The mast stands on a carriage behind a vertical ram. Datums: the ram's axis, and the carriage's deck as zero height.

- Foot: a frame 208 mm wide and 40 mm high, with M8 threads in its sides at 20 mm high, 125 and 184 mm behind the axis.
- Top bracket: 208 mm wide, from 1,625 to 1,645 mm, with M6 threads in its sides at 1,635 mm, 115 and 184 mm back. It carries 221 N downwards on the axis, from a rod that has 1.5 mm of play to every side where it enters the ram.
- Belt idler: its blocks stand on a face 104 mm to the right, with M6 threads at 1,763 and 1,789 mm, 114.5 and 160.5 mm back. The belt pulls down midway between them, 62 mm inside that face, with 600 N at rest and up to 880 N.
- Cable chain: fixed on the left, with M4 screws at 782.5 and 800.5 mm, 137.5 mm back.
- Belt clamp: moves with the ram, and its four screws are driven from the right. When the ram's upper end stands at 1,000 mm, they lie at 1,093.5 and 1,136.5 mm, 119.5 and 155.5 mm back.
- Hose and lead: 6 and 4 mm thick, they climb along the left side's front edge to the top bracket, and are tied at 500, 1,100 and 1,560 mm.
- Covers: screwed on behind, 214 mm back, ±30 mm across, at 300, 780, 1,260 and 1,740 mm. They leave ±116 mm and a height of 1,852 mm.

The ram's drive moves inside. Forty a year.

Foot and bracket are both 208 mm wide with threads in their sides, and the drive needs the space between. A channel open to the front, 208 mm inside, clasps both and leaves that space free.

Its sides are 7 mm thick and 106 mm deep, for the screws of bracket, idler and chain. The rear web is 5 mm, enough for M5 threads that hold the covers. At 1,824 mm it ends above the idler and under the roof.

Strength is no issue: about 1,100 N on 2,520 mm² is 0.4 MPa, and as both loads act in front of the section's centre, bending adds about 2 MPa at the front edges. The highest stress is local: the belt pulls 65.5 mm beside the middle of the right side's 7 mm, and bends this under the idler with up to 880 × 65.5 / (106 × 7² / 6) = 67 MPa, less what the web takes. 6063-T6 bears about 170 MPa before it yields. Stiffness matters more. The bracket's load acts 182 mm in front of the section's centre and bends the top by 221 × 182 × 1,635² / (2 × 69,000 × 2.95×10⁶) = 0.26 mm. The belt pulls 44.5 mm in front of it, which adds 0.18 mm at rest and 0.26 mm at 880 N. So the bracket leans by 0.44 mm at rest, and by up to 0.52 mm while the drive accelerates the ram. The rod's 1.5 mm of play takes this up, so the ram isn't pushed aside.

One section over the whole length calls for an extrusion in 6063, sawn, drilled and tapped. Four 12 mm holes in the right side let a driver reach the belt clamp, and three of 7 mm in the left side take the ties of hose and lead.

CAD program (CadQuery, mm):

```python
"""Mast. A channel that carries the idler, the top bracket and the tower's covers."""

import cadquery as cq

Z_TRAVEL = 1500
Z_NOW = 1120  # where the ram end stands
Z_LOWEST = 190  # the ram's end at the bottom of its measuring range
OVERRUN = {"X": 45, "Y": 45, "Z": 10}  # from each end of the measuring range to the buffer or damper
Z_STROKE = Z_TRAVEL + 2 * OVERRUN["Z"]
Z_MIDDLE = Z_LOWEST + Z_TRAVEL / 2
PAD_SEAT = 50
BEAM_D = 180
BEAM_H = 256
BEAM_Z = 1888
SLEEVE_FACE, DECK = BEAM_D / 2 + PAD_SEAT, BEAM_H / 2 + PAD_SEAT
RAM_Y = -295
RAM_L = 1946
CAP_T = 25
FRAME_T = 40
FRAME_BACK = -RAM_Y - SLEEVE_FACE
MAST_IN, MAST_OUT, MAST_Y, MAST_WEB, MAST_H = 104, 111, (108, 214), 5, 1824
BUFFER_H = 20
BRACKET_Z, BRACKET_T = FRAME_T + 2 * BUFFER_H + CAP_T + Z_STROKE, 20
BELT_PITCH = 5
HOUSING_FACE = 17.5
IDLER_CHEEK_Z = 23
FLEXURE_L = 80
CLAMP_START = -20
CLAMP_TEETH = {"small": 8, "large": 16}  # under the cap of each belt end, at 88 N a tooth: 700 N on X and Z, whose belts are set to 300 N a run, and 1400 N on Y
Z_BELT_Y, Z_IDLER_Z = FRAME_BACK - HOUSING_FACE, 1776
CLEAR = {3: 3.4, 4: 4.5, 5: 5.5, 6: 6.6, 8: 9, 10: 11, 12: 13.5}
BOTH = (-1, 1)

# heights above the mast's foot
Z_LINK = Z_NOW + RAM_L - BEAM_Z - DECK + CAP_T / 2
CHAIN_Z = Z_LINK + Z_MIDDLE - Z_NOW


def cap_length(size):
    return CLAMP_TEETH[size] * BELT_PITCH + 2


def clamp_caps(size):
    """One for each end of the belt."""
    return [CLAMP_START + (k + 0.5) * cap_length(size) + k for k in range(2)]


# places (y, z) on the flanges
MAST_FOOT_SCREWS = [(y, FRAME_T / 2) for y in (125, 184)]
BRACKET_SCREWS = [(y, BRACKET_Z + BRACKET_T / 2) for y in (115, 184)]
MAST_TIES = [(MAST_Y[0] + 8, z) for z in (500, 1100, 1560)]
TOWER_LEVELS = (300, 780, 1260, 1740)
TOWER_REAR_SCREWS = [(s * 30, z) for s in BOTH for z in TOWER_LEVELS]

flange = MAST_OUT - MAST_IN
idler = [(Z_BELT_Y + s * IDLER_CHEEK_Z, Z_IDLER_Z + k * 13) for s in BOTH for k in BOTH]
clamp = [(Z_BELT_Y + k * 18, Z_LINK + FLEXURE_L + x) for x in clamp_caps("small") for k in BOTH]
chain_screws = [(Z_BELT_Y, CHAIN_Z - x) for x in (32, 50)]


def flange_holes(side, places, d):
    """Through the left (-1) or right (1) flange."""
    return (
        cq.Workplane("YZ", origin=(side * MAST_IN, 0, 0))
        .pushPoints(places)
        .circle(d / 2)
        .extrude(side * flange)
    )


part = (
    cq.Workplane("XY")
    .polyline([
        (MAST_OUT, MAST_Y[1]),
        (MAST_OUT, MAST_Y[0]),
        (MAST_IN, MAST_Y[0]),
        (MAST_IN, MAST_Y[1] - MAST_WEB),
        (-MAST_IN, MAST_Y[1] - MAST_WEB),
        (-MAST_IN, MAST_Y[0]),
        (-MAST_OUT, MAST_Y[0]),
        (-MAST_OUT, MAST_Y[1]),
    ])
    .close()
    .extrude(MAST_H)
    .edges("|Z and (not (<Y or >Y))")
    .fillet(3)
    .edges("|Z and (<Y or >Y)")
    .fillet(2)
)

for side in BOTH:
    part = part.cut(flange_holes(side, MAST_FOOT_SCREWS, CLEAR[8]))
    part = part.cut(flange_holes(side, BRACKET_SCREWS, CLEAR[6]))
part = part.cut(flange_holes(1, idler, CLEAR[6]))
part = part.cut(flange_holes(-1, MAST_TIES, 7))
part = part.cut(flange_holes(1, clamp, 12))  # for the driver
part = part.cut(flange_holes(-1, chain_screws, 4))
part = part.cut(
    cq.Workplane("XZ", origin=(0, MAST_Y[1], 0))
    .pushPoints(TOWER_REAR_SCREWS)
    .circle(5 / 2)
    .extrude(MAST_WEB)
)

result = part
```
